A radar height sensor looks straight down through the belly of an uncrewed aircraft. Something must hold it level there. Two such supports are needed a year.

Take the sensor's vertical centre line as datum.

- The sensor is 60 × 60 × 25 mm and weighs 110 g. Two M4 screws hold it, 37 mm ahead of and behind its centre.
- The nearest structure is an upright aluminium frame, 3 mm thick, whose front face is 53.5 mm behind the datum. It offers a rim about 45 mm high above the belly skin.
- The skin has a 48 mm window below the sensor. It rises slightly toward one side, by 3 to 4 mm over 35 mm.
- Keep the view down through the window free of metal.
- Only the top of the sensor can be reached after fitting, so its screws go in from above.

The sensor is light, so a folded shelf is enough. It is laser-cut from 1.52 mm 5052-H32, which takes a tight 2 mm bend radius without cracking.

The shelf is 70 mm wide and 100 mm long before the bend. A 48 mm hole in its middle matches the window in the skin. Two 5.4 mm holes, 74 mm apart, take M4 clinch nuts from below, so the sensor's screws need no spanner underneath.

One flange turns up at the rear, 24 mm high overall, and lies flat on the frame. This height fits within the frame's rim with room left below for the skin. Two rivets, 40 mm apart, hold it and stop it turning. Their holes are reamed to 4.97 mm together with the frame, with the bracket clamped in place, so the sensor stays level.

The part in build123d (millimetres):

```python
"""Radar bracket."""

from build123d import *

THIN = 1.52
FOLD = 2                                      # inside radius in soft sheet
CLINCH_HOLE = 5.4
RIVET_REAM = 4.97                             # hole for a 4.8 blind rivet, reamed through bracket and frame together: ISO 15977 asks 4.9 to 5
Y = Vector(0, 1, 0)
Z = Vector(0, 0, 1)
UNITS = {
    "Battery monitor": (70, 170, 25, ((0, 30, "signal"), (0, -30, "signal")), [(-42, 0)]),
    "Contactor": (64, 170, 34, ((-14, 55, "pole"), (14, 55, "pole"), (0, -40, "signal")), [(42, 0)]),
    "Fuse box": (72, 130, 45, ((-14, -46, "pole"), (14, -46, "pole"), (-17, 0, "power"), (17, 0, "power"), (0, 44, "power")), [(x, -100) for x in (-148, -70, 70, 148)]),
    "Diode block": (330, 50, 30, (*((x, 0, "power") for x in (-148, -70, 70, 148)), (-14, 0, "pole"), (14, 0, "pole")), [(0, 40)]),
    "Bus fuse box": (130, 60, 45, ((20, -15, "pole"), (48, -15, "pole"), (-45, 12, "pole"), (-20, 12, "pole"), (35, 16, "signal")), [(-100, 160)]),
    "Converter": (160, 50, 35, [(x, 0, "signal") for x in (-60, -20, 20, 60)], [(80, 165)]),
    "Flight computer": (90, 120, 35, [(x, y, "signal") for y in (44, 0, -44) for x in (-28, 28, 0)], [(-65, 150), (65, 150)]),
    "Backup battery": (70, 110, 45, [(0, y, "signal") for y in (39, 13, -13, -39)], [(-130, -10), (130, -10)]),
    "Radio": (50, 70, 22, [(0, y, "bus") for y in (22, 0, -22)], [(-100, -150), (100, -150)]),
    "Satellite receiver": (60, 70, 22, ((0, 20, "signal"),), [(-34, -150)]),
    "Logger": (50, 70, 22, ((0, 20, "signal"),), [(34, -150)]),
    "Height radar": (60, 60, 25, ((0, 0, "signal"),), ()),
}
UNIT_EAR = 7
RADAR_BRACKET = (70, 100, 24)
RADAR_WINDOW = 48


def pierce(holes):
    """Holes (middle, way, bore, reach to each side) in the part being built."""
    add([Solid.make_cylinder(d / 2, 2 * reach, Plane(at - way * reach, z_dir=way)) for at, way, d, reach in holes], mode=Mode.SUBTRACT)


def fold_up(start, end, thick, high):
    """A flange on the sheet being built, to the right of the line from start to end, where its bend begins."""
    start, way, outside = Vector(start), Vector(end) - Vector(start), FOLD + thick
    with BuildSketch(mode=Mode.PRIVATE) as section:
        with Locations((0, outside)):
            Circle(outside)
            Circle(FOLD, mode=Mode.SUBTRACT)
            Rectangle(2 * outside, 2 * outside, align=(Align.MIN, Align.MAX), mode=Mode.INTERSECT)
        with Locations((FOLD, outside)):
            Rectangle(thick, high - outside, align=Align.MIN)
    add(Solid.extrude(Plane(start, way.cross(Z), -way) * section.sketch.face(), way))


RADAR_RIVETS = [(Vector(x, RADAR_BRACKET[1] / 2 + FOLD, RADAR_BRACKET[2] - 10), Y, RIVET_REAM, 5) for x in (-20, 20)]


def unit_ears(name):
    return [Y * way * (UNITS[name][1] / 2 + UNIT_EAR) for way in (-1, 1)]


wide, long, high = RADAR_BRACKET
with BuildPart() as part:
    with BuildSketch():
        Rectangle(wide, long)
        Circle(RADAR_WINDOW / 2, mode=Mode.SUBTRACT)
        with Locations(*unit_ears("Height radar")):
            Circle(CLINCH_HOLE / 2, mode=Mode.SUBTRACT)
    extrude(amount=THIN)
    fold_up((wide / 2, long / 2), (-wide / 2, long / 2), THIN, high)
    pierce(RADAR_RIVETS)

result = part.part
```
